Design the tube that holds a helicopter's tail rotor and houses its drive shaft. Lengths are from its front end.

- It stops on a shoulder in a gear case at each end. The shoulders are 987 mm apart and set the gears' mesh.
- The front case is 37 mm wide at its seat.
- The frame clamps the tube up to 76 mm from its front end. Clamps and seats will be bored to suit it.
- Inside, four carriers hold the shaft's 16 mm bearings. Each is fixed by an M3 screw through the underside, at 16, 347, 645 and 971 mm.
- The tail rotor pushes sideways with 29 N at 1,011 mm.
- Struts from the frame hold it up at 671 mm. Behind them a 2 g landing bends it by less than 13 N·m.
- 0 to 40 °C, 40 a year.
- Keep it light: mass here lies far behind the mast.

Bending by the tail rotor governs: 29 N × 0.935 m behind the last clamp is 27 N·m. Standard 6061-T6 tube of 32 × 1 mm has a section modulus of 732 mm³, so it sees 37 MPa. Its 30 mm bore leaves 7 mm round a 16 mm bearing for the carrier's wall, and 32 mm outside leaves 2.5 mm of wall on each side of the gear case's seat. It weighs about 0.26 kg.

The length matters most, since both gear meshes hang on it. The tube is sawn to 987 mm with square ends that bear on the shoulders.

Four 3.1 mm holes, close on M3 so that the screws place the carriers, are drilled in a jig through one wall only. They lie in one line along the underside. That is the neutral line when the tail pushes sideways, so they hardly weaken the tube.

The model, in FreeCAD:

```python
"""Boom, standing on its front end at z = 0, with its underside toward -Y. LAY_X, TAIL_X, BOOM_X and the carriers' places are measured aft from the rotor mast."""

import FreeCAD as App
import Part
from FreeCAD import Vector

LAY_X = 230
MITRE_MOUNT = 23
BOOM_D = 32
BOOM_WALL = 1
TAIL_X = 1265
BOOM_X = (LAY_X + MITRE_MOUNT + 1, TAIL_X - MITRE_MOUNT - 1)
CARRIER_X = (585, 915)
CARRIER_SCREW = 16
CLOSE_M3 = 3.1  # the screws that clock the boom and hold its bearing carriers
Y = Vector(0, 1, 0)


def drill(shape, points, way, d, depth):
    return shape.cut([Part.makeCylinder(d / 2, depth, p, way) for p in points])


def tube(d, bore, length):
    return Part.makeCylinder(d / 2, length).cut(Part.makeCylinder(bore / 2, length))


CARRIERS = [(CARRIER_X[0], 1), (CARRIER_X[1], -1), (BOOM_X[0], 1), (BOOM_X[1], -1)]  # each one's bearing face, and the way its skirt points
CARRIER_SCREW_X = [x + way * CARRIER_SCREW for x, way in CARRIERS]

boom = tube(BOOM_D, BOOM_D - 2 * BOOM_WALL, BOOM_X[1] - BOOM_X[0])
boom = drill(boom, [Vector(0, -BOOM_D / 2, x - BOOM_X[0]) for x in CARRIER_SCREW_X], Y, CLOSE_M3, 2 * BOOM_WALL)

result = boom
Part.show(result)
```
